The tub under a bench tube mixer; everything stands on it. Datum: case centre at bench level, x rearward, mm.
- Cover: rim 270×190 at z 45, corners R14 front, R4 rear. Its screw bosses end at (−46,±77,114) and (117,±73,100); 4.2 mm tapping screws come from below.
- Iron chassis, 4.4 kg: seats at z 30, M5 screws at (−17,±66) and (71,±46).
- Power supply: seats at z 27, M3 screws at (−110,±40) and (−66,±40).
- Rear panel: seats at z 41, 3.5 mm tapping screws at (103,±41) and (117,±41).
- Six feet, 14 high, 19 across, 4.2 mm tapping screws: (−106,±74), (69,±69), (99,±75).
- Spill spouts, 11.5 across, end at (46,±73.5,100); liquid must reach the bench.
- A weight of 28 radius spins about (27,0), down to z 21.
- Cooling air enters here.
- Lifted by hand, 75 N in all. Flame-retardant. 1,500 a year.

Many seats at different heights and a yearly 1,500 point to one injection moulding, in flame-retardant ABS with 3 mm walls. I part it at the rim and make the screw towers and drain pipes open from below with 1 degree of draft, and the rear panel's bosses from above, so the tool needs no slides. The floor slopes both ways under the chassis towers at (71,±46). Walls that start 2 mm above the underside, measured at the tower's centre, would end up to 0.5 mm above the floor on the rearward outer side, which is an undercut. The screw towers therefore start 1.48 mm above it, which is z 17.95 for these two. That is inside the floor all round: under their walls its top falls to z 17.98 and its underside rises to z 17.94.

The chassis screws would squeeze plastic until it creeps. Their holes are therefore 7.9 mm, to take pressed steel sleeves of 8 mm that carry the clamp.

The drain pipes have a 13 mm bore and rise to z 105, so the spouts dip 5 mm into them. Under the spinning weight the floor drops into a round pan with its inside at z 17, which leaves 4 mm. Elsewhere the underside is arched. At the middle of each side it lies 22.5 mm above the bench, enough for fingers.

Two groups of seven slots, 40 × 3.2 mm, let air in under supply and motor. A tongue 1.3 mm thick and 3 mm high locates the cover.

The part in build123d (millimetres):

```python
"""Lower housing."""

from functools import cache
from math import radians, tan
from build123d import *

UP = (Align.CENTER, Align.CENTER, Align.MIN)
FLIP = Rot(180, 0, 0)


def corners(a, b, x=0, y=0):
    return [(x + i * a, y + j * b) for i in (-1, 1) for j in (-1, 1)]


LENGTH, WIDTH, SEAM, WALL, DRAFT = 270, 190, 45, 3, 1
SIDE_R = 14
REAR_R = 4
WELL_Z = 110
DRAINS = [(46, s * 73.5) for s in (-1, 1)]
PIPE_BORE = 13
TONGUE = 1.3
TONGUE_H = 3
BASE_Z, BASE_FRONT, BASE_REAR, BASE_HALF = 14, -123, 127, 91
SIDE_ARCH, FRONT_ARCH, ARCH_X = (164, 8.5), (120, 6), -1  # span and rise
PAN_R = 37  # sunk in the floor under the trim weight
FEET = [(x, s * y) for x, y in ((-106, 74), (69, 69), (99, 75)) for s in (-1, 1)]
CASE_SCREWS = [(x, s * y, z) for x, y, z in ((-46, 77, 114), (117, 73, 100)) for s in (-1, 1)]
AXIS_X = 27
CHASSIS_Z = 30
SLEEVE_D = 8  # steel sleeves carry the clamp of the chassis screws through the plastic
CHASSIS_SCREWS = [(x, s * y) for x, y in ((-44, 66), (44, 46)) for s in (-1, 1)]  # by the side walls and the middle feet
SUPPLY_X = -88
SUPPLY_Z = 27
SUPPLY_SCREWS = corners(22, 40)
REAR_X = 131
REAR_Z = 41
REAR_SCREWS = corners(7, 41, -21)


def boss(place, d, length, pilot, depth):
    """A drafted boss from its free end along the z of place, with a cored pilot hole."""
    with BuildPart() as part:
        Cone(d / 2, d / 2 + length * tan(radians(0.6)), length, align=UP)
        Cone(pilot / 2 + 0.05, pilot / 2 + 0.05 - depth * tan(radians(0.5)), depth, align=UP, mode=Mode.SUBTRACT)
    return place * part.part


def seam_outline(inset):
    with BuildSketch() as outline:
        Rectangle(LENGTH - 2 * inset, WIDTH - 2 * inset)
        fillet(outline.vertices().group_by(Axis.X)[0], SIDE_R - inset)
        fillet(outline.vertices().group_by(Axis.X)[-1], REAR_R - inset)
    return outline.sketch


def base_form(inset):
    """The lower housing as a solid: a tapered tub, arched from below both ways."""
    with BuildPart() as tub:
        with BuildSketch(Plane(((BASE_FRONT + BASE_REAR) / 2, 0, BASE_Z))) as sole:
            Rectangle(BASE_REAR - BASE_FRONT - 2 * inset, 2 * (BASE_HALF - inset))
            fillet(sole.vertices().group_by(Axis.X)[0], SIDE_R - inset)
            fillet(sole.vertices().group_by(Axis.X)[-1], REAR_R - inset)
        with BuildSketch(Plane.XY.offset(SEAM)):
            add(seam_outline(inset))
        loft(ruled=True)
        if inset:
            split(bisect_by=Plane.XY.offset(BASE_Z + inset))
        for plane, x, (span, rise) in ((Plane.XZ, ARCH_X, SIDE_ARCH), (Plane.YZ, 0, FRONT_ARCH)):
            radius = span**2 / (8 * rise) + rise / 2
            with BuildSketch(plane):
                with Locations((x, BASE_Z + rise - radius)):
                    Circle(radius + inset)
            extrude(amount=LENGTH, both=True, mode=Mode.SUBTRACT)
        with Locations([(*at, BASE_Z + inset) for at in FEET[2:4]]):
            Cone(11.5 - inset, 12.5 - inset, 8, align=UP)
        with Locations((AXIS_X, 0, BASE_Z + inset)):
            Cone(PAN_R - inset, PAN_R + 1 - inset, 10, align=UP)
    return tub.part


def floor_z(x, y):
    """Height of the lower housing's underside."""
    arches = ((x - ARCH_X, *SIDE_ARCH), (y, *FRONT_ARCH))
    return BASE_Z + max(0, *(rise * (1 - (2 * off / span) ** 2) for off, span, rise in arches))


def cone(x, y, r, z0, z1):
    """An upright round of radius r at its top, drafted wider downward."""
    return Pos(x, y, z0) * Solid.make_cone(r + (z1 - z0) * tan(radians(DRAFT)), r, z1 - z0)


def tower(x, y, top, bore, hole, wall=2):
    """A hollow boss: its outside, its counterbore and its screw hole."""
    # From 1.48 above the underside the wall starts inside the floor all round, even where that slopes both ways
    return cone(x, y, bore / 2 + wall, floor_z(x, y) + 1.48, top), cone(x, y, bore / 2, BASE_Z - 1, top - WALL), cone(x, y, hole / 2, top - WALL, top)


def base_towers():
    """Outsides and holes of all that is open from below: for the screws of case, chassis, supply and feet, and the drain pipes."""
    towers = [tower(*at, 9, 4.6) for at in CASE_SCREWS]
    towers += [tower(AXIS_X + x, y, CHASSIS_Z, 16, SLEEVE_D - 0.1, 2.5) for x, y in CHASSIS_SCREWS]
    towers += [tower(SUPPLY_X + x, y, SUPPLY_Z, 7, 3.4) for x, y in SUPPLY_SCREWS]
    top = WELL_Z - WALL - 2
    towers += [(cone(*at, PIPE_BORE / 2 + 2, floor_z(*at) + 1.5, top), cone(*at, PIPE_BORE / 2, BASE_Z - 1, top)) for at in DRAINS]
    towers += [(cone(*at, 4.2, BASE_Z + 1, BASE_Z + 14.5), cone(*at, 1.65, BASE_Z - 1, BASE_Z + 12.5)) for at in FEET]
    return [t[0] for t in towers], [hole for t in towers for hole in t[1:]]


@cache
def make_lower_housing():
    outsides, holes = base_towers()
    with BuildPart() as base:
        add(base_form(0))
        add(base_form(WALL), mode=Mode.SUBTRACT)
        with BuildSketch(Plane.XY.offset(SEAM)):
            add(seam_outline(WALL - TONGUE))
        extrude(amount=TONGUE_H, taper=DRAFT)
        with BuildSketch(Plane.XY.offset(SEAM)):
            add(seam_outline(WALL))
        extrude(amount=TONGUE_H, taper=-1, mode=Mode.SUBTRACT)
        # Towers, drain pipes, and bosses for the rear panel
        add(outsides)
        add(holes, mode=Mode.SUBTRACT)
        add([boss(Pos(REAR_X + x, y, REAR_Z) * FLIP, 7, h - 2, 2.85, h - 2.5) for x, y in REAR_SCREWS for h in [REAR_Z - floor_z(REAR_X + x, y)]])
        # Air comes in under the supply and the motor
        with BuildSketch(Plane.XY.offset(BASE_Z)):
            with Locations((SUPPLY_X, 0), (AXIS_X, 0)):
                with GridLocations(0, 8, 1, 7):
                    SlotOverall(40, 3.2)
        extrude(amount=14, taper=-1, mode=Mode.SUBTRACT)
    return base.part


result = make_lower_housing()
```
